A mains-powered compressor cabinet, open at the top and both sides, needs one removable enclosure for all three; racks stand close on either side, and cooling air may pass only at front and rear. It fits over two folded end panels, 606 mm wide and 581.5 mm high above the floor, whose outer faces are 876 mm apart, and it ends 100 mm above the floor. M6 threads face outward on both sides, 151 mm above the floor and 29 mm from each end; a safety switch 130 mm right of the middle and 790 mm behind the front must be pressed down to 581.5 mm, and an earth lead reaches the right side 130 mm behind the front and 240 mm up. A coiled cable may lie on top; 300 are needed a year.

One sheet of 1.5 mm DC01, folded twice into a U, closes the top and both sides without a seam. It has no vents, because air may pass only at the ends.

Outside it is 610 mm wide, 483 mm high and 876 mm long. That leaves 607 mm inside for panels of 606 mm, or 0.5 mm a side for coated sheets to slide past each other.

The top rests on both panels, and this fixes the level at which it presses the safety switch. The folds then decide how high the screw holes come, so these are upright slots of 9 x 6.6 mm. An M6 screw can sit 1.5 mm high or low in them. All four lie 51 mm above the lower edge.

A 5 mm hole in the right side takes a pressed-in earth stud, since a loose mains wire could touch the metal. Cutting and folding suit 300 a year, and powder coat protects the sheet.

The model, in build123d:

```python
"""Cover. Its origin lies midway along its width and length, level with its lower edge, 100 mm above the floor; x points right and y to the rear."""

from build123d import *

UP = (0, 0, 1)
REAR = (0, 1, 0)
RIGHT = (1, 0, 0)
BOTH = (-1, 1)
WIDTH, DEPTH, HEIGHT = 610, 876, 483
SKIN_Z = 100  # lower edge of cover and panels
SHEET = 1.5
COVER_SCREW_Y, COVER_SCREW_Z = 29, 151
COVER_SLOT_L = 9
M5 = (5, 0.8)
COVER_EARTH = (130, 240)
CLEAR = {3: 3.4, 4: 4.5, 5: 5.5, 6: 6.6, 8: 9, 10: 11}


def at(x, y, z, axis=UP, across=None):
    """A place whose z points along axis and whose x points along across."""
    return Location(Plane((x, y, z), x_dir=across or (REAR if axis[0] else RIGHT), z_dir=axis))


def rod(d, z0, z1, places=((0, 0),), mode=Mode.ADD):
    with Locations(*places), Locations((0, 0, (z0 + z1) / 2)):
        Cylinder(d / 2, abs(z1 - z0), mode=mode)


def bore(d, z0, z1, places=((0, 0),)):
    rod(d, z0, z1, places, Mode.SUBTRACT)


def pierce(d, places):
    """Holes through sheet."""
    bore(d, -4, 4, places)


def fold(path, t, length, plane=Plane.XZ):
    """Sheet folded at right angles along a middle line, at an inside radius of t, half its length to each side of the plane."""
    corners = [Vector(p) for p in path]
    ways = [(b - a).normalized() for a, b in zip(corners, corners[1:])]
    normals = [Vector(-w.Y, w.X) * (t / 2) for w in ways]
    shifts = [normals[0], *(a + b for a, b in zip(normals, normals[1:])), normals[-1]]
    hands = [round(a.cross(b).Z) for a, b in zip(ways, ways[1:])]
    with BuildSketch(plane) as section:
        with BuildLine():
            for s in BOTH:
                FilletPolyline(*(p + shift * s for p, shift in zip(corners, shifts)), radius=[t * (1.5 - s * hand / 2) for hand in hands])
            for k in (0, -1):
                Line(corners[k] - shifts[k], corners[k] + shifts[k])
        make_face()
    extrude(section.sketch, length / 2, both=True)


x, z = (WIDTH - SHEET) / 2, HEIGHT - SHEET / 2
with BuildPart() as cover:
    fold([(-x, 0), (-x, z), (x, z), (x, 0)], SHEET, DEPTH)
    with BuildSketch(Plane.YZ):
        with Locations((0, COVER_SCREW_Z - SKIN_Z)), GridLocations(DEPTH - 2 * COVER_SCREW_Y, 0, 2, 1):
            SlotOverall(COVER_SLOT_L, CLEAR[6], rotation=90)
    extrude(amount=WIDTH, both=True, mode=Mode.SUBTRACT)
    pierce(M5[0], [at(x, COVER_EARTH[0] - DEPTH / 2, COVER_EARTH[1] - SKIN_Z, RIGHT)])

result = cover.part
```
